Needed: the seat for a calibration chamber inside a cart's mast, 40 a year. Chamber and steel shield weigh about 5 kg together and lean 36 degrees forward, so your seat leans with them.

Datum: the middle of the seat's surface, u up the slope to the rear, v across. The mast's two side plates have their inner faces at v = ±60. Each has two clearance holes for M5 screws at u = ±30, 18 mm under the seat.

The shield's floor is a flat disc, 113 mm across, centred on the datum. It has two M5 threads at u = -12, v = ±30, to be screwed from below. A welded steel tunnel hangs 27 mm down from it and covers u = 9 to 31, v = -11 to 34; leave 3 mm round it for the weld. Indoor use, dry.

The load is small: 5 kg on a 36 degree slope pushes 29 N along the seat. What matters is joining two plates and leaving a hole for the tunnel. A channel does both, laser cut and folded from 2 mm 5052, which bends without cracking and needs no coating indoors.

It is 120 mm wide outside, so its legs lie flat against the plates. The legs are 28 mm deep. Each has two 6.4 mm holes, 18 mm down, for M5 clinch nuts, so the screws go in from outside the mast when the inside can no longer be reached.

The cut-out for the tunnel is 28 x 51 mm, which includes the 3 mm for the weld. At 90 mm long, the channel keeps an 11 mm strip beyond it. Two 5.5 mm holes take the shield's screws.

The model, in CadQuery:

```python
"""Chamber cradle."""

import cadquery as cq

SPINE_IN = 60
SHELF_T = 2
SHELF_LEG = 28
SHELF_NUT = 18
CRADLE_L = 90
SHIELD_WALL = 3
CRADLE_HOLES, TRIAX_X, TRIAX_HOLE = [(-12, -30), (-12, 30)], 20, 16
CAP_RUN = 34
CAP_WELD = 3


def block(long, half, top, radius):
    """A block from the feet of the legs up to top, with its long upper edges rounded."""
    return (
        cq.Workplane("XY", origin=(0, 0, -SHELF_LEG))
        .box(long, 2 * half, SHELF_LEG + top, centered=(True, True, False))
        .edges("|X and >Z")
        .fillet(radius)
    )


def channel(long, holes):
    """A shelf between the spine plates: its top lies at z = 0, and its legs take clinch nuts."""
    shelf = block(long, SPINE_IN, 0, 2 * SHELF_T).cut(
        block(long, SPINE_IN - SHELF_T, -SHELF_T, SHELF_T)
    )
    nuts = (
        cq.Workplane("XZ", origin=(0, 0, -SHELF_NUT))
        .pushPoints([(15 - long / 2, 0), (long / 2 - 15, 0)])
        .circle(3.2)
        .extrude(SPINE_IN + 1, both=True)
    )
    shelf = shelf.cut(nuts)
    for x, y, d in holes:
        shelf = shelf.cut(
            cq.Workplane("XY").center(x, y).circle(d / 2).extrude(SHELF_LEG, both=True)
        )
    return shelf


def cap_opening(by):
    """Round the hole for the chamber's connector, and on along the tunnel."""
    r = TRIAX_HOLE / 2 + SHIELD_WALL + by
    return (
        cq.Workplane("XY")
        .center(TRIAX_X, (CAP_RUN + by - r) / 2)
        .rect(2 * r, CAP_RUN + by + r)
        .extrude(-SHELF_T)
        .edges("|Z and <Y")
        .fillet(3)
        .edges("|Z and >Y")
        .fillet(by)
    )


cradle = channel(CRADLE_L, [(x, y, 5.5) for x, y in CRADLE_HOLES]).cut(cap_opening(CAP_WELD))

result = cradle
```
